Two pumps deliver the halves of an adhesive into this block, which passes them to a disposable mixer. They must not meet before it. Datum: mixer axis z, underside z = 0, y to the front.

- Pumps: 35 mm round with flats at y = ±14, and cut off at x = 0, where the two meet. Seats centred at x = ±8.68, z = 9.78, tilted outward by 16 degrees. From each seat's centre: 6 mm outlet, sealed by an O-ring in a 9 mm gland; M3 screws from below at 10.5 outward, ±6.5 across, heads 3.2 under the seat; 3 mm pin at 13.5 outward, 3 deep.
- Mixer collar: 13 bore to 6.3 below the underside, then 8.8 bore to 10.7 below.
- Mixer's retaining plate: two M3 at x = ±12.5.
- Pressure sensors: M6 x 0.75 from the front at x = ±8, z = 5, sealing on a face at y = 11.
- 40 bar; 200 a year.

The outlets already point at the mixer, so each stream needs only straight drillings and no plugs. I mill the block from 6061-T6, with the two tilted seats cut on angle plates.

Under each outlet is a 4 mm well, 7 deep, which a 3 mm tap joins to the sensor. From there a 2 mm channel runs on, parallel to the pump's axis and 1.5 mm inward of it. The two channels leave the spout with 0.6 mm of metal between them.

The spout is 8.7 mm across and carries an O-ring groove 1.4 wide and 0.75 deep. Sealing on the bore means that the mixer needs no end force. The spout also centres the collar, with 0.05 mm a side; the 12.8 mm nose above it has 0.1 mm a side and only guides the collar on.

At 40 bar each pump is pushed off by 4 MPa x 63.6 mm² = 254 N. The screws stand to one side, so the joint pivots on the seat's outer edge: 254 x 17.5 / 7 = 635 N, or 318 N for each M3. The sensors sit in 10 mm wide pockets sunk 3 mm below the front flat.

The part in CadQuery (millimetres):

```python
"""Manifold."""

import math

import cadquery as cq

M3 = (3, 0.5)  # diameter, pitch
SENSOR_THREAD = (6, 0.75)
CLEARANCE = {M3: 3.4}
BREAK = 0.3
SLIDE_PLAY = 0.1
FINE_DEPTH = 0.8
FINE_W = 1.4
APEX_Z, V_ANGLE = 77.5, 16  # the pump axes meet on the mixer axis
W_END = 31.5
PUMP_D = 35
FLAT_Y = 14
FOOT_SCREWS = [(10.5, -6.5), (10.5, 6.5)]
W_FOOT_HEAD = 28.3
M3_BORE = 6
PIN_U, PIN_D, PIN_L = 13.5, 3, 6  # clocks each pump on the manifold
MANIFOLD_Z, NOSE_D, NOSE_L = 98, 12.8, 6
SPOUT_BORE = 8.8
SPOUT_L = 4.4
SPOUT_LAND = 0.8
SPOUT_D, SPOUT_ROOT, SPOUT_END = SPOUT_BORE - SLIDE_PLAY, SPOUT_BORE - 2 * FINE_DEPTH, -NOSE_L - SPOUT_L
SPOUT_GROOVE = (SPOUT_END + SPOUT_LAND, SPOUT_END + SPOUT_LAND + FINE_W)
WELL_D, WELL_DEPTH, CHANNEL_D, CHANNEL_U = 4, 7, 2, -1.5  # the two fluids stay apart down to the mixer
SENSOR_X, SENSOR_Z, SENSOR_POCKET_W, SENSOR_SEAT_Y, SENSOR_DEPTH, SENSOR_TAP_D = 8, 103, 10, 11, 6.5, 3
END_PLATE_SCREW_X = 12.5
END_PLATE_DEPTH = 6.3
SIDES = (-1, 1)  # pump A, pump B


def seat_plane(side):
    """The pump's seat on the manifold, with x away from the other pump."""
    s, c = math.sin(math.radians(V_ANGLE)), math.cos(math.radians(V_ANGLE))
    return cq.Plane(
        origin=(side * W_END * s, 0, APEX_Z - MANIFOLD_Z + W_END * c),
        xDir=(side * c, 0, -s),
        normal=(side * s, 0, c),
    )


SEATS = [seat_plane(side) for side in SIDES]  # on the manifold


def tap_drill(thread):
    return round((thread[0] - thread[1]) * 20) / 20


def drilled_depth(thread, depth):
    return depth + 2 * thread[1]


def tapped(points, thread, depth):
    return points.cboreHole(tap_drill(thread), thread[0], depth, drilled_depth(thread, depth))


seat, (low, high) = SEATS[1], SPOUT_GROOVE
manifold = (
    cq.Workplane(seat)
    .circle(PUMP_D / 2)
    .extrude(-W_END)
    .intersect(cq.Workplane("XY").box(PUMP_D, 2 * FLAT_Y, W_END, centered=(False, True, False)))
    .mirror("YZ", union=True)
)

nose = (
    cq.Workplane("XZ")
    .polyline([
        (0, 0),
        (0, SPOUT_END),
        (SPOUT_D / 2 - BREAK, SPOUT_END),
        (SPOUT_D / 2, SPOUT_END + BREAK),
        (SPOUT_D / 2, low),
        (SPOUT_ROOT / 2, low),
        (SPOUT_ROOT / 2, high),
        (SPOUT_D / 2, high),
        (SPOUT_D / 2, -NOSE_L),
        (NOSE_D / 2 - BREAK, -NOSE_L),
        (NOSE_D / 2, -NOSE_L + BREAK),
        (NOSE_D / 2, 0),
    ])
    .close()
    .revolve(360, (0, 0, 0), (0, 1, 0))
)
manifold = manifold.union(nose)

for seat in SEATS:
    manifold = (
        manifold.copyWorkplane(cq.Workplane(seat))
        .pushPoints([(0, 0)])
        .hole(WELL_D, WELL_DEPTH)
        .pushPoints([(CHANNEL_U, 0)])
        .hole(CHANNEL_D, W_END)
        .pushPoints([(PIN_U, 0)])
        .hole(PIN_D, PIN_L / 2)
    )
    foot = cq.Plane(
        origin=seat.toWorldCoords((0, 0, W_FOOT_HEAD - W_END - 10)),
        xDir=seat.xDir,
        normal=seat.zDir * -1,
    )
    manifold = (
        manifold.copyWorkplane(cq.Workplane(foot))
        .pushPoints(FOOT_SCREWS)
        .cboreHole(CLEARANCE[M3], M3_BORE, 10, W_END)
    )

height = SENSOR_Z - MANIFOLD_Z
sensors = [(height, side * SENSOR_X) for side in SIDES]
manifold = (
    manifold.copyWorkplane(cq.Workplane("ZX", origin=(0, SENSOR_SEAT_Y, 0)))
    .pushPoints([(0, side * SENSOR_X) for side in SIDES])
    .slot2D(2 * height + SENSOR_POCKET_W, SENSOR_POCKET_W)
    .cutBlind(FLAT_Y - SENSOR_SEAT_Y)
)
manifold = tapped(manifold.pushPoints(sensors), SENSOR_THREAD, SENSOR_DEPTH)
manifold = manifold.pushPoints(sensors).hole(SENSOR_TAP_D, SENSOR_SEAT_Y)

underside = cq.Workplane(cq.Plane(origin=(0, 0, 0), xDir=(1, 0, 0), normal=(0, 0, -1)))
manifold = tapped(
    manifold.copyWorkplane(underside).pushPoints([(side * END_PLATE_SCREW_X, 0) for side in SIDES]),
    M3,
    END_PLATE_DEPTH,
)

result = manifold
```
